- Sits round the mouth of a glass lab bottle and sheds the stream cleanly, so that no drop runs into the screw thread.
- Datum: the glass rim's top face, measured down.
- Glass seat: 36.9 mm across at the top, a crest of 37.4 at 1.3 down, a groove of 36.9 at 2.6 down; the thread begins at 4.0. Diameters vary by 0.1.
- A screw cap passes over it; stay below 42.3 mm across. The closed cap's ceiling is 0.5 mm above the rim.
- Goes on and comes off by hand for washing, without tools. It needn't seal.
- Must stay on while pouring at 80 °C. Steamed at 121 °C under the cap; meets water, media and ethanol.
- 50,000 pieces a year.

The ring has to stretch over a glass crest and survive steam, which suits polypropylene, injection moulded.

Its bore follows the glass, drawn 0.3 mm smaller on the diameter, so it grips by 0.15 mm a side and leaves only a fine groove on top, at the rim's rounded edge. The inner bead catches 0.36 mm a side behind the crest, a stretch of 2%. At 80 °C the ring grows about 0.17 mm a side: the grip goes but the catch remains. Ramps of 11° lead it on and off, and let the moulding strip off its core.

The sleeve is only 0.4 mm thick at its foot, to keep the snap force low; whether a hand gets it off easily is to be tested. The lip is flush with the rim and ends in a 0.4 mm edge. At 41.2 mm across, 41.5 mm when fitted, it passes inside the cap's thread. The ring is 3.9 mm high, just clear of the glass thread. A notch in the foot, 0.5 mm deep, keeps the gate's vestige off the glass.

The part in FreeCAD (millimetres):

```python
"""Pouring ring; heights are measured up from its foot, and the glass rim's top face is at RING_H."""

import math

import FreeCAD as App
import Part
from FreeCAD import Vector

RIM_D = 37.4
CATCH, RAMP_H = 0.25, 1.3  # depth of its groove, and height of each ramp: lead-in, catch and run-out
RING_H, RING_WALL = 3 * RAMP_H, 0.4
LIP_D, LIP_H, LIP_EDGE = 41.2, 1, 0.4  # passes inside the crests of the cap's thread
RING_GRIP = 0.3  # on the diameter of its seat
POCKET_R, POCKET_H = 5, 0.5  # in its foot; keeps the gate's vestige off the glass


def half_section(corners):
    """A face from (r, z) corners; a third number rounds that corner."""
    points = [Vector(corner[0], 0, corner[1]) for corner in corners]
    turns = []  # each corner's point, or the start, middle and end of its arc
    for i, (point, corner) in enumerate(zip(points, corners)):
        if len(corner) == 2:
            turns.append([point])
            continue
        radius = corner[2]
        back = (points[i - 1] - point).normalize()
        ahead = (points[(i + 1) % len(points)] - point).normalize()
        half_angle = back.getAngle(ahead) / 2
        setback = radius / math.tan(half_angle)
        middle = point + (back + ahead).normalize() * (radius / math.sin(half_angle) - radius)
        turns.append([point + back * setback, middle, point + ahead * setback])
    edges = []
    for i, turn in enumerate(turns):
        edges.append(Part.LineSegment(turns[i - 1][-1], turn[0]).toShape())
        if len(turn) == 3:
            edges.append(Part.Arc(*turn).toShape())
    return Part.Face(Part.Wire(edges))


seat_r = (RIM_D - RING_GRIP) / 2
outer_r = seat_r + RING_WALL
ring = half_section([
    (seat_r, 0), (outer_r, 0), (outer_r + 0.05, RING_H - LIP_H, 0.6),  # sleeve
    (LIP_D / 2, RING_H - LIP_EDGE), (LIP_D / 2, RING_H),  # lip
    (seat_r - CATCH, RING_H), (seat_r, 2 * RAMP_H, 1),  # seat on the rim
    (seat_r - CATCH, RAMP_H, 1),  # bead, above its lead-in
]).revolve(Vector(0, 0, 0), Vector(0, 0, 1), 360)
# Gate pocket, on +x
ring = ring.cut(Part.makeCylinder(
    POCKET_R, LIP_D / 2, Vector(LIP_D / 2, 0, POCKET_H - POCKET_R), Vector(-1, 0, 0)))

result = ring
Part.show(result)
```
